A drone's remote-controlled cargo hook hangs on a 3 mm line in a two-part housing, and this is the rear half. Positions are x sideways and z up from the jaw's pin, and depth behind the plane where the halves meet. The jaw is 12 mm thick, centred on that plane, hangs below its pin and swings up 85° toward +x. Its 10 mm pin ends at depth 35, and the line's 6 mm pin, at z 49, at depth 20. Allow 450 N on either. The jaw's actuator, 34 mm across, needs 23 mm behind the jaw and has M3 threads at x ±13. A radio of 50 x 24 x 20 mm sits at z 30. The front half brings M4 screws at x ±35.5, z 31 and 56. A plastic cap, which holds the radio's aerial and a charging coil, lies on top at z 63, with M3 screws at x ±26, depth 24, and its 2 mm lead enters at x 26. The empty hook must be heavy enough to draw the line out. Outdoors, 2,000 a year.

Weight is welcome here, so I die cast the shell in zinc, 2.4 times as heavy as aluminium. It also casts crisply in 3 mm walls with many bosses.

The actuator sets the depth: half the jaw, 6 mm, plus 23 mm puts the inside of the back wall at 29 mm. The wall is thickened round the jaw's pin and gives it a 6.2 mm long seat, so 450 N presses with 7 MPa. The line's pin lies in a post with a seat 16 mm long. Both seats are cut in one set-up, which keeps the pins parallel.

The shell is open below and at one side, 7 mm deep, so the jaw can swing with 1 mm to spare. Four posts at the edges, threaded M4, stand clear of the radio. Notches in the top let the line and the lead in. The body is 84 mm wide above and narrows toward the jaw.

CAD program (CadQuery, mm):

```python
"""Rear hook shell. The jaw's pin is at x 0, y 121; y runs up, and depth runs toward -z."""

import math
import cadquery as cq

DRAFT = 1
PITCH = {3: 0.5, 4: 0.7, 5: 0.8, 6: 1, 8: 1.25, 10: 1.5}
CLEAR = {3: 3.4, 4: 4.5, 5: 5.5, 6: 6.6, 8: 8.5}
HOOK = [(-32, 97, 6), (20, 97, 16), (42, 140, 6), (42, 184, 6), (-42, 184, 6), (-42, 140, 6)]
HOOK_HALF, HOOK_WALL, HOOK_SCREWS, LINE_PIN_Z = 32, 3, [(x, z) for x in (-35.5, 35.5) for z in (152, 177)], 170
HOOK_CAP_SCREWS = (26, 24)
HOOK_LEAD_X = 26
JAW_Z = 121
JAW_T = 12
JAW_PIN = 10
ACTUATOR_SCREW = 13


def tan(degrees):
    return math.tan(math.radians(degrees))


def rect(w, h, x, y, r):
    return [(x + u * w / 2, y + v * h / 2, r) for u, v in ((1, 1), (-1, 1), (-1, -1), (1, -1))]


def outline(points, z, inset):
    """A polygon with rounded corners, anticlockwise, at height z."""
    arcs = []
    for a, b, c in zip(points[-1:] + points, points, points[1:] + points[:1]):
        p = cq.Vector(b[0], b[1], z)
        u = (p - cq.Vector(a[0], a[1], z)).normalized()
        v = (cq.Vector(c[0], c[1], z) - p).normalized()
        p = p + cq.Vector(-u.y - v.y, u.x + v.x, 0) * (inset / (1 + u.dot(v)))
        radius, half = b[2] - inset, u.getAngle(v) / 2
        back = radius * math.tan(half)
        arcs.append((p - u * back, p + (v - u).normalized() * (radius / math.cos(half) - radius), p + v * back))
    edges = []
    for (a, m, b), (c, _, _) in zip(arcs, arcs[1:] + arcs[:1]):
        edges += [cq.Edge.makeThreePointArc(a, m, b), cq.Edge.makeLine(b, c)]
    return cq.Wire.assembleEdges(edges)


def prism(points, z0, z1, draft, inset=0):
    """An outline extruded from z0 to z1, narrowing by the draft."""
    wires = [outline(points, z0, inset), outline(points, z1, inset + abs(z1 - z0) * tan(draft))]
    return cq.Workplane(obj=cq.Solid.makeLoft(wires, True))


def level(z):
    return cq.Workplane("XY", origin=(0, 0, z))


def tap(d, depth, plane, origin):
    """A tapped hole with its drill point, running down the plane's y axis."""
    drill, deep = d - PITCH[d], depth + 3 * PITCH[d]
    return (
        cq.Workplane(plane, origin=origin)
        .polyline([
            (0, 1.5), (d / 2, 1.5), (d / 2, -depth), (drill / 2, -depth),
            (drill / 2, -deep), (0, -deep - drill / 2 / tan(59)),
        ])
        .close()
        .revolve(360, (0, 0), (0, 1))
    )


HOOK_IN, HOOK_TOP = HOOK_HALF - HOOK_WALL, HOOK[3][1]
ACTUATOR_SPOTS = [(s * ACTUATOR_SCREW, JAW_Z) for s in (-1, 1)]

body = prism(HOOK, 0, -HOOK_HALF, 3).union(
    level(-HOOK_IN).center(0, JAW_Z).circle(9).extrude(-(HOOK_WALL + 6), taper=5)
)

# The hollow, the jaw's slot, and the ways of line and lead
body = body.cut(prism(HOOK, 0, -HOOK_IN, 3, HOOK_WALL))
body = body.cut(level(0).center(16, JAW_Z - 1.5).rect(66, 54).extrude(-(JAW_T / 2 + 1), taper=3))
for x, wide in ((0, 7), (HOOK_LEAD_X, 5)):
    body = body.cut(level(0).center(x, HOOK_TOP).rect(wide, 8).extrude(-wide / 2, taper=5))

# Posts for the screws and the line's pin, and pads for the cap's screws
body = body.union(level(-HOOK_IN - 0.5).pushPoints(HOOK_SCREWS).circle(9.6 / 2).extrude(HOOK_IN + 0.5, taper=DRAFT))
body = body.union(level(-HOOK_IN - 1).center(0, LINE_PIN_Z).circle(11.6 / 2).extrude(HOOK_IN + 1 - 4, taper=DRAFT))
for s in (-1, 1):
    pad = rect(12, 8, s * (HOOK_CAP_SCREWS[0] + 2), HOOK_TOP - 6, 1)
    body = body.union(prism(pad, -HOOK_IN - 1, -(HOOK_CAP_SCREWS[1] - 5), DRAFT))

# Cast holes
body = body.cut(level(-HOOK_IN).pushPoints(ACTUATOR_SPOTS).circle(CLEAR[3] / 2).extrude(-HOOK_WALL))
body = body.cut(level(0).pushPoints(HOOK_SCREWS).circle(3.3 / 2).extrude(-25, taper=0.7))
body = body.cut(level(-3).center(0, LINE_PIN_Z).circle(5.4 / 2).extrude(-24, taper=DRAFT))

# Bores for the jaw's pin and the line's pin
body = body.cut(level(-HOOK_IN).center(0, JAW_Z).circle((JAW_PIN + 0.1) / 2).extrude(-(35.2 - HOOK_IN)))
body = body.cut(level(-4).center(0, LINE_PIN_Z).circle(6.1 / 2).extrude(-(20.2 - 4)))

# Tapped holes
for x, y in HOOK_SCREWS:
    body = body.cut(tap(4, 11, "XZ", (x, y, 0)))
x, z = HOOK_CAP_SCREWS
for s in (-1, 1):
    body = body.cut(tap(3, 9.5, "XY", (s * x, HOOK_TOP - z * tan(3), -z)))

result = body
```
